This part carries the push and pull of a grapple's 40 mm bore cylinder from the piston to the rod eye. Measured from the barrel's pin with the cylinder shut, the cap's floor is at 47.5 mm and the eye's flat face at 208.8 mm; the rod's end on that floor is the stop. The piston lies from 57 to 79 mm. It has an M16 x 1.5 thread for its first 12 mm, then a 17 mm bore with a 0.8 mm chamfer at its mouth, and an 8 mm nut jams it from the cap side. The gland is bored 25 mm, and its seal is slid on from the piston end after the eye is fixed. Loads are 26.4 kN pushing, at 210 bar, and 13.8 kN pulling, at 180 bar, with mud on the exposed length.

From floor to eye the rod is 161.3 mm long. It is C45 bright bar, turned at both ends, ground to 24.9 mm and hard-chromed against mud and scratches.

A shoulder 31.5 mm from the stud's end takes the push. Its contact ring, 18.6 to 22.9 mm across, sees at most 26.4 kN / 140 mm² = 188 MPa. In pull, oil also presses between the piston and the shoulder, as far as the O-ring in the 17 mm bore, so the stud carries more than the eye: 18 MPa x (1257 - 227) mm² = 18.5 kN. Its 13.8 mm thread relief is weakest: 18.5 kN / 150 mm² = 123 MPa, where C45 yields at 300 MPa or more. The stud stands 1.5 mm out of the nut, so the rod and not the nut meets the cap.

Beside the relief, a 16.95 mm seat centres the piston. A groove in it holds a 14 x 2 O-ring that stops oil creeping along the thread.

Behind the shoulder the rod widens over 2.5 mm, so the gland's seal slides on uncut. At the far end it tapers to 18 mm, which leaves an open groove for the weld to the eye.

The part in CadQuery (millimetres):

```python
"""Piston rod."""

import cadquery as cq
from math import dist

PIVOT_X = 141
ROD_AT = (-57, 24)
BARREL_AT = (0, 0)
EYE_FLAT = 17.5
ROD_D = 25
ROD_PLAY, SLIP = 0.1, 0.05  # the rod's play is before its 20 um of chrome
RAM_RUN, RAM_RISE = 2 * PIVOT_X + BARREL_AT[0] + ROD_AT[0], ROD_AT[1] - BARREL_AT[1]
RAM_L = dist((0, 0), (RAM_RUN, RAM_RISE))
NECK_D, NECK_L = 18, 4  # cap and rod taper to this at their eyes, which leaves an open groove all round for the weld
CAP_FLOOR = 47.5
PISTON_START = 57
PISTON_L = 22
STUD_D = 16
STUD_SEAT_D = 17
STUD_RELIEF = (13.8, 21.5, 2.5)
STUD_L = PISTON_START + PISTON_L - CAP_FLOOR
STUD_GROOVE = (14, 26, 2.7)  # grooves are (diameter, start, width); O-ring 14 x 2
SEAL_RAMP = 2.5


def rod_contour():
    """From the end of the M16 x 1.5 stud, which lies on the cap when the jaws are open."""
    d, end = ROD_D - ROD_PLAY, RAM_L - EYE_FLAT - CAP_FLOOR
    seat_d, seat_start = STUD_SEAT_D - SLIP, sum(STUD_RELIEF[1:])
    return [
        (STUD_D - 2.4, 0),
        (STUD_D, 1.2),
        (STUD_D, seat_start),
        (seat_d, seat_start),
        (seat_d, STUD_L),
        (d - 2, STUD_L),
        (d, STUD_L + SEAL_RAMP),
        (d, end - NECK_L),
        (NECK_D, end),
    ]


contour = rod_contour()
rod = (
    cq.Workplane("XZ")
    .polyline([(0, 0), *[(d / 2, z) for d, z in contour], (0, contour[-1][1])])
    .close()
    .revolve(360, (0, 0, 0), (0, 1, 0))
)
for d, start, width in (STUD_RELIEF, STUD_GROOVE):
    rod = rod.cut(
        cq.Workplane("XY", origin=(0, 0, start)).circle(ROD_D / 2).circle(d / 2).extrude(width)
    )

result = rod
```
